This part closes a robot's foot from below and carries its controller, so that both come out together for repair. From the foot's axis, with x pointing away from the cable sockets, it lies in a recess of 87.4 mm diameter and 2.5 mm depth round a 74 mm opening, with four M2.5 threads on an 80 mm circle at ±60° and ±140°; on top it holds four M2.5 standoffs at (6, 29), (6, -29), (30, 0) and (-24, -21) mm and a braking resistor, with its M3 screw at (-25, 10), that gives off pulses of 230 W. The foot stands on a flat plate, so nothing may stick out below; 1,000 a year.

The resistor decides the material. A plastic cover would hold the heat in, while aluminium spreads it. An 87 mm disc, 2.5 mm thick but for its rim, weighs about 38 g and takes up 34 J per degree, so a one-second pulse of 230 W warms it by some 7 °C once the heat has spread. That takes ten to twenty seconds: when the pulse ends, the metal under the resistor is roughly 75 °C warmer, and the resistor's pulse rating must hold on a face that hot. After that the foot and the plate below carry the heat away.

A plain disc of 2.5 mm would fill the recess exactly, and its underside would be flush with the foot only at nominal size. Sheet of 2.5 mm varies by about 0.1 mm, and a thick disc would stick out by as much and lift the foot off its plate. So the rim is turned down from above, outside a diameter of 73 mm, to 2.3 mm within 0.1 mm, which leaves the underside 0.1 to 0.3 mm inside the foot. The middle keeps its full thickness and rises 0.2 mm into the 74 mm opening, whose edge it clears by 0.3 mm even when the disc lies to one side. The resistor's farthest corner, 36.3 mm from the axis, still stands on it. Sheet of 2 mm would clear the recess without turning, but the metal under the resistor would then end the pulse roughly 94 °C warmer instead of 75. All nine screws are countersunk from below. The M3 head is the deepest at about 1.7 mm and leaves 0.8 mm of straight hole above it; in the thinner rim the M2.5 heads, 1.35 mm deep, leave 0.95 mm. The disc has 0.4 mm of play in its recess and rests on a 6.5 mm wide ledge, with its four fixing screws near the middle of that.

5052 sheet is laser cut, then the rim is turned, the holes are countersunk and the part is tumbled and anodised.

CAD program (build123d, mm):

```python
"""Bottom cover. Carries the controller."""

from math import cos, radians, sin
from build123d import *

CLEARANCE = {2: 2.4, 2.5: 2.9, 3: 3.4, 4: 4.5, 5: 5.5}
FLAT_HEAD = 2.24  # ISO 10642: head over thread
BOTTOM_COVER, BOTTOM_THICK, BOTTOM_SCREWS, BOTTOM_ANGLES = 87, 2.5, 80, (-140, -60, 60, 140)
BOTTOM_MIDDLE, BOTTOM_RIM = 73, 2.3  # diameter that keeps the full thickness; thickness of the rim, which lies in the foot's recess, 2.5 deep
RESISTOR_AT = (-25, 10)
STACK_POSTS, REAR_POST = [(6, 29), (6, -29), (30, 0)], (-24, -21)


def polar(radius, angle):
    return radius * cos(radians(angle)), radius * sin(radians(angle))


def profile(*corners, plane=Plane.XY):
    """Half the section of a round piece about the plane's z: corners are (diameter, z) or (diameter, z, chamfer)."""
    spots, points = [Vector(c[0] / 2, 0, c[1]) for c in corners], []
    for k, (corner, p) in enumerate(zip(corners, spots)):
        points += [p + (q - p).normalized() * corner[2] for q in (spots[k - 1], spots[(k + 1) % len(spots)])] if len(corner) > 2 else [p]
    return plane * Face(Wire.make_polygon(points))


def countersunk(places, d, depth, sink=0.0):
    """Holes for ISO 10642 screws whose heads lie sink below the face."""
    over = 0.1
    mouth = FLAT_HEAD * d + 2 * (sink + over)
    sunk = Solid.revolve(profile((0, over), (mouth, over), (CLEARANCE[d], over - (mouth - CLEARANCE[d]) / 2), (CLEARANCE[d], -depth), (0, -depth)), 360, Axis.Z)
    with Locations(*[place * Rot(0, 0, 40) for place in places]):
        add(sunk, mode=Mode.SUBTRACT)


FLIP = Rot(180, 0, 0)


def bottom_screws(z):
    return [Pos(*polar(BOTTOM_SCREWS / 2, a), z) * FLIP for a in BOTTOM_ANGLES]


with BuildPart() as p:
    with BuildSketch():
        Circle(BOTTOM_COVER / 2)
    extrude(amount=BOTTOM_THICK)
    revolve(profile((BOTTOM_MIDDLE, BOTTOM_RIM), (BOTTOM_COVER + 1, BOTTOM_RIM), (BOTTOM_COVER + 1, BOTTOM_THICK + 1), (BOTTOM_MIDDLE, BOTTOM_THICK + 1)), mode=Mode.SUBTRACT)
    countersunk(bottom_screws(0) + [Pos(*at) * FLIP for at in (*STACK_POSTS, REAR_POST)], 2.5, BOTTOM_THICK)
    countersunk([Pos(*RESISTOR_AT) * FLIP], 3, BOTTOM_THICK)

result = p.part
```
